The fan housing of a laptop cooler needs a lid that also joins it to the heat pipes. Positions are in mm from the housing's datum. The housing's rim roughly follows corners at (24.5, 51.3), (-15.5, 51.3), (-39.3, 13) and (-28.2, -21), rounded by 28 to 42, turns in to (-9.5, -30.5), and opens at y = -50.5 from x = -19.7 to 65. Beside that inner corner the housing has a lug, level with the rim, for the laptop's own screw and locating pin. Its holes, 3 mm at (-20.7, -36.8) and 2.4 mm at (-19.3, -43.2), must stay free. Beyond the opening, three flat pipes, 7.4 wide, run along x at y = -54.5, -62.5 and -70.5, level with the rim. The lid is fixed to them for good. At y = -74.5 the fins step up 0.5 above the pipes, and one foam seal lies over lid and fins. The housing hangs from 2 mm screws at (-32.3, 24.7), (27.8, 38.2), (61, -37.3) and (-23.1, -29.3). A 57 mm rotor turns 0.8 below the rim about (-0.5, 2) and draws air through the lid. 200,000 a year.

Steel sheet 0.5 mm thick brings the lid flush with the fins, so the foam lies flat over both. It is stiff enough to carry a small fan, and is tin-plated so that it can be soldered to the pipes.

The outline follows the housing's rim, then runs on over all three pipes and stops 0.3 mm short of the fins' step. On the left it steps in to (-15, -37), which still covers the rim, and clears the lug's screw hole by 2 mm and its pin hole by 0.5 mm. Four rounded ears, 5.6 mm across, hold the screws. Their 2.3 mm holes leave 1.65 mm of metal at the edge, enough for clean punching.

The inlet is an oval of 43 x 53 mm about the rotor's axis, turned 7 degrees. It has 23% more area than a 43 mm round hole. The lid still covers the blades' outer ends, by 7 mm across the oval and 2 mm along it, which limits the air that leaks back. The part is flat, so one compound die cuts outline, inlet and holes together.

The part in FreeCAD (millimetres):

```python
"""Cover. Soldered on the three pipes; the scroll hangs from its four ears."""

import math

import FreeCAD as App
import Part
from FreeCAD import Vector

COVER_T = 0.5
FIN_T, FIN_PITCH, FIN_COUNT = 0.2, 1.3, 66
FIN_LENGTH = (FIN_COUNT - 1) * FIN_PITCH + FIN_T
LEFT, OUTLET_Y = -19.7, -50.5
RIGHT = LEFT + FIN_LENGTH
STEP_Y = -74.5
MOTOR = (-0.5, 2)  # the axis of rotor and inlet
VOLUTE = [(RIGHT, OUTLET_Y), (24.5, 51.3, 35), (-15.5, 51.3, 28), (-39.3, 13, 42)]  # the mouth butts on the fins
INLET, INLET_ANGLE = (43, 53), 7  # an oval that lies along the housing
COVER_FRONT = STEP_Y + 0.3
COVER_LEFT = [(-26, -27.5, 20), (-15, -37, 1.5), (LEFT, -49, 2), (LEFT, COVER_FRONT, 0.5), (RIGHT, COVER_FRONT, 0.5)]
COVER_SCREWS = [(-32.3, 24.7), (27.8, 38.2), (61, -37.3), (-23.1, -29.3)]
EAR_D = 5.6
SCREW_HOLE = 2.3


def upright_edges(shape):
    """The edges of a flat plate that run through its thickness."""
    return [e for e in shape.Edges if e.BoundBox.ZLength > 0.1]


def rounded(corners, thickness):
    """A plate through corners (x, y) or (x, y, radius)."""
    points = [Vector(c[0], c[1], 0) for c in corners]
    outline = Part.makePolygon(points + points[:1])
    plate = Part.Face(outline).extrude(Vector(0, 0, thickness))
    for x, y, *radius in corners:
        if radius:
            corner = Vector(x, y, thickness / 2)
            edge = min(upright_edges(plate), key=lambda e: e.CenterOfMass.distanceToPoint(corner))
            plate = plate.makeFillet(radius[0], [edge])
    return plate


def joins_ear(edge):
    """Whether an upright edge lies where an ear meets the plate."""
    c = edge.CenterOfMass
    return any(
        abs(math.hypot(c.x - x, c.y - y) - EAR_D / 2) < 0.01 and abs(c.y - y) > 0.01
        for x, y in COVER_SCREWS
    )


ears = [Part.makeCylinder(EAR_D / 2, COVER_T, Vector(x, y, 0)) for x, y in COVER_SCREWS]
screw_holes = [Part.makeCylinder(SCREW_HOLE / 2, COVER_T, Vector(x, y, 0)) for x, y in COVER_SCREWS]
center = Vector(*MOTOR, 0)
oval = Part.Ellipse(center, INLET[1] / 2, INLET[0] / 2).toShape()
oval.rotate(center, Vector(0, 0, 1), 90 + INLET_ANGLE)
inlet = Part.Face(Part.Wire([oval])).extrude(Vector(0, 0, COVER_T))

cover = rounded(VOLUTE + COVER_LEFT, COVER_T).multiFuse(ears).removeSplitter()
cover = cover.makeFillet(1.5, [e for e in upright_edges(cover) if joins_ear(e)])
result = cover.cut(screw_holes + [inlet])
Part.show(result)
```
